An M8 hexagon bolt clamps each end of a robot's idler axle, and vibration must not undo it. Design what keeps the bolt from turning.

- The bolt's head is 13 mm across flats and 5.3 mm high. It sits on a flat steel plate, 34 mm wide and 4 mm thick.
- That plate has four M4 threads on a 24 mm square, centred on the bolt's 9 mm hole.
- The bolt is tightened first, so its head may stop at any angle. It must not be turned far to suit.
- Worst load: if the idler's bearings seize, the chain twists the axle with 32 N m.
- It is removed whenever the track is tensioned, in dirt, with a hand tool.
- Eight a year.

Thread glue would have to be renewed at every tensioning, so the head is held by its shape. A flat plate round it does that, and leaves with four screws. These shake too, and still need fresh medium thread glue each time, but one that works loose does not free the bolt.

A plain hexagonal hole would fit only every 60°. Two hexagons cut 30° apart make a twelve-point hole, and the bolt then never needs more than 15° of turning. The hole is 13.2 mm across flats, about as loose as a ring spanner, so that it drops over any head that the spanner does. It lets the bolt rock about 1.6° each way, or 4° with the smallest standard head, and the plate can turn up to 1.7° more if its screws slip.

Wear steel of 5 mm and 450 HB surrounds nearly the whole height of the head, and a laser cuts the whole outline at once. At 34 mm square it matches the plate beneath. The M4 screws stand 17 mm from the centre and share 32 N m as 470 N each, about 54 MPa in their threads. They are 8 mm long, and so reach 3 mm into the 4 mm plate beneath. Paint keeps off rust, but the twelve-point hole is masked, as paint would fill the 0.1 mm gap round the head.

The points of the hole decide the steel and its thickness. In mild steel of 2.5 mm, with a hole 13.6 mm across flats, each of the head's six corners would press at 32 N m with about 2100 N on a flank 1.4 mm long. That is 630 MPa, and mild steel yields at 235, so the points would crush and the bolt slip round. In this plate the worst case is the smallest standard head, 14.38 mm across corners and fully hexagonal over only 3.6 mm of its height. Its corners press with about 2300 N on 1.08 mm of flank, which is 590 MPa. The plate yields at about 1200 MPa and a class 8.8 bolt at 640, so the bolt must be of that class or better.

The bolt can sit 0.5 mm off centre in its 9 mm hole, and the plate has to follow it. The twelve-point hole gives only 0.1 mm, and screw holes of 4.5 mm would give only 0.25 mm more, so they are 5 mm and give 0.5 mm.

CAD program (CadQuery, mm):

```python
"""Bolt keeper. Screwed to the plate under the bolt's head; its twelve-point hole keeps the bolt from turning."""

import cadquery as cq

NUT_FLATS = {5: 8, 8: 13, 10: 16}
TUG_W = 34
TUG_CORNER = 4
# Wear steel of 450 HB; the bolt's head would crush the points of a mild steel hole
KEEPER_T, KEEPER_SCREWS = 5, 24
# Wide screw holes let the plate follow a bolt that sits off centre
KEEPER_PLAY, KEEPER_HOLE_D = 0.1, 5

keeper = (
    cq.Workplane("XY")
    .box(TUG_W, TUG_W, KEEPER_T, centered=(True, True, False))
    .edges("|Z")
    .fillet(TUG_CORNER)
)

for turn in (0, 30):
    keeper = keeper.cut(
        cq.Workplane("XY")
        .transformed(rotate=(0, 0, turn))
        .polygon(6, NUT_FLATS[8] + 2 * KEEPER_PLAY, circumscribed=True)
        .extrude(KEEPER_T)
    )

keeper = (
    keeper.faces(">Z")
    .workplane(origin=(0, 0, KEEPER_T))
    .rarray(KEEPER_SCREWS, KEEPER_SCREWS, 2, 2)
    .hole(KEEPER_HOLE_D)
)

result = keeper
```
